Job: carry the line current down the axis of a 145 kV bushing, from the terminal on top to a plug at the foot. The rating is 3,000 A at 60 Hz, and 40 kA for 3 s.

Take the plug's shoulder as zero. The terminal's seat is then at 2,010 mm. Terminal and plug are both aluminium; their joints will be machined to the section you choose, with 0.2 mm of play all round, and become one unit with the conductor.

From 551 to 871 mm the conductor passes through an earthed shield of 124 mm inner radius. The space between is dry air at 0.9 MPa, and must hold a 650 kV impulse. Keep the surface below 15 kV/mm, and the current density at or below 1.3 A/mm². The bushing's tube takes the line's pull, so the conductor bears little but its own weight. We build 1,800 a year.

Field sets the outside, and current sets the wall.

Inside a shield of 124 mm radius, the surface field is lowest for a conductor of 124 / e = 46 mm radius, and hardly changes near there. An 80 mm tube gives 650 / (40 × ln(124/40)) = 14.4 kV/mm. A 60 mm one would give 15.3, over the limit.

With a 12 mm wall the section is 2,563 mm², so the density is 3,000 / 2,563 = 1.2 A/mm². At 60 Hz, current in aluminium keeps to roughly the outer 11 mm, so a solid bar would add weight and carry little more.

The material is 6101-T6, the busbar alloy: it conducts well and can be welded to the aluminium parts at both ends. Busbar tube comes in this form, so the only work is to saw it to 2,010 mm. Plain square ends suit both joints, and nothing interrupts the smooth outside where the field is high.

The part in OpenSCAD (millimetres):

```openscad
// Conductor.

$fn = 96;

CONDUCTOR_D = 80;
CONDUCTOR_WALL = 12;
CONDUCTOR_FOOT = 185;
CONDUCTOR_TOP = 2195;

eps = 1;

bore = CONDUCTOR_D - 2 * CONDUCTOR_WALL;
outside = CONDUCTOR_D;
length = CONDUCTOR_TOP - CONDUCTOR_FOOT;

difference() {
    cylinder(d = outside, h = length);
    translate([0, 0, -eps])
        cylinder(d = bore, h = length + 2 * eps);
}
```
